This part couples a removable doner spit to its drive shaft. Heights are from the shaft's shoulder, up positive.

- Shaft: shoulder 28.6 mm across at 0, journal 19.96 mm up to 11, then a 12.1 mm square from 12 to its top at 24.
- Spit: 12 mm square, its foot tapered to 6 mm square. It stands on the shaft's top, which takes the weight.
- Torque: 15 N m, 20 at peak. The spit must not rattle.
- Staff lower a heavy spit that may be 7 mm off centre.
- Fat runs down. It must not reach the bearing housing (54 mm across, top at −4) and must fall outside the drip pan's collar (59 mm across, top at −11).
- Free height: up to 70.
- It comes off by hand for daily washing. 150 a year.

It is washed every day, so it is turned from 304 bar and simply sits on the shaft's shoulder, centred by a 20 mm bore on the journal.

One 12.2 mm square socket, broached from end to end of the upper body, takes the shaft's square below and the spit above. The body is 38 mm across and ends at 54, which leaves the spit 30 mm of socket, mouth included.

The mouth is a funnel, 24 mm wide and 6 deep. The corners of the spit's foot are 4.2 mm from its centre, so it finds the socket from 12 − 4.2 = 7.8 mm aside, whichever way it is turned. An M6 thread runs right across at 42: a fixed stop screw on one side and a thumb screw on the other clamp the spit.

A skirt, 61 mm inside and 66 outside, hangs down to −16. It covers the housing by 12 mm and the pan's collar by 5, so fat on the hub's outside drips into the pan.

Fat that runs down the spit is caught by the funnel, and with a plain bore it would seep through the socket and the journal's 0.04 mm of play to the shaft and the housing. So the 20 mm bore has a groove 23.2 mm across and 2.7 wide, with its middle at 5, for a 20 x 2 O-ring of food-grade FKM. Between groove and journal the 2 mm cord has (23.2 − 19.96) / 2 = 1.62 mm, a squeeze of 19%. Once the socket is full, fat runs over the mouth and down the hub's outside. The ring grips the journal, so the hub is pushed down by hand until it sits on the shoulder. When it is lifted off for washing, the little fat that stood above the ring must be wiped off the shaft at once.

The model, in build123d:

```python
"""Hub. The shaft's shoulder, from which the brief counts heights, lies at z = 54 here."""

from build123d import *

RIGHT = (1, 0, 0)
UP = (0, 0, 1)
HUB_SEAT_Z = 54
SQUARE_Z = 66
HUB_SCREW_Z, HUB_R, HUB_TOP, HUB_FUNNEL = 96, 19, 108, 6
SPIT_SOCKET = 12.2
SEAL_Z, SEAL_D, SEAL_W = HUB_SEAT_Z + 5, 23.2, 2.7  # groove for a 20 x 2 O-ring: its middle, diameter and width
HUB = [(30.5, 38), (33, 38), (33, 64), (32, 65), (HUB_R, 65), (HUB_R, HUB_TOP - 1), (HUB_R - 1, HUB_TOP), (6 + HUB_FUNNEL, HUB_TOP), (6, HUB_TOP - HUB_FUNNEL), (6, SQUARE_Z + 0.5),
       (10, SQUARE_Z + 0.5), (10, HUB_SEAT_Z + 0.5), (10.5, HUB_SEAT_Z), (30.5, HUB_SEAT_Z)]


def at(point, z=UP, x=None):
    """The place with its origin at point and its z axis along z."""
    return Plane(origin=point, x_dir=x or (RIGHT if abs(z[0]) < 0.01 else UP), z_dir=z).location


LOW = (Align.CENTER, Align.CENTER, Align.MIN)


def block(xs, ys, zs, mode=Mode.ADD):
    with Locations((sum(xs) / 2, sum(ys) / 2, sum(zs) / 2)):
        Box(abs(xs[1] - xs[0]), abs(ys[1] - ys[0]), abs(zs[1] - zs[0]), mode=mode)


def span(size, middle=0.0):
    return middle - size / 2, middle + size / 2


def pegs(points, way, d, length, mode=Mode.ADD):
    with Locations(*[at(p, way) for p in points]):
        Cylinder(d / 2, length, align=LOW, mode=mode)


def holes(points, way, d, depth):
    pegs(points, way, d, depth, Mode.SUBTRACT)


def outline(points, plane=Plane.XY):
    """A polygon; a third number rounds that corner."""
    flat = [tuple(p[:2]) for p in points]
    turn = sum(a[0] * b[1] - b[0] * a[1] for a, b in zip(flat, flat[1:] + flat[:1]))
    with BuildSketch(plane) as sketch:
        Polygon(*(flat if turn > 0 else flat[::-1]), align=None)
        for p in points:
            if len(p) > 2 and p[2]:
                fillet(sketch.vertices().sort_by_distance((p[0], p[1], 0))[0], p[2])
    return sketch.sketch


def rounded(xs, ys, r, plane=Plane.XY):
    return outline([(xs[0], ys[0], r), (xs[1], ys[0], r), (xs[1], ys[1], r), (xs[0], ys[1], r)], plane)


def turned(profile, grooves=()):
    """Revolves a profile of (radius, z), and sinks grooves of (root radius, from, to) into it."""
    revolve(outline(profile, Plane.XZ), Axis.Z)
    for root, z0, z1 in grooves:
        revolve(rounded((root, root + 10), (z0, z1), 0, Plane.XZ), Axis.Z, mode=Mode.SUBTRACT)


with BuildPart() as hub:
    turned(HUB)
    holes([(0, 0, SEAL_Z - SEAL_W / 2)], UP, SEAL_D, SEAL_W)  # the O-ring keeps the spit's fat from the housing
    block(span(SPIT_SOCKET), span(SPIT_SOCKET), (SQUARE_Z, HUB_TOP), Mode.SUBTRACT)
    holes([(-HUB_R, 0, HUB_SCREW_Z)], RIGHT, 6, 2 * HUB_R)  # M6: the spit is clamped between a thumb screw and a set stop

result = hub.part
```
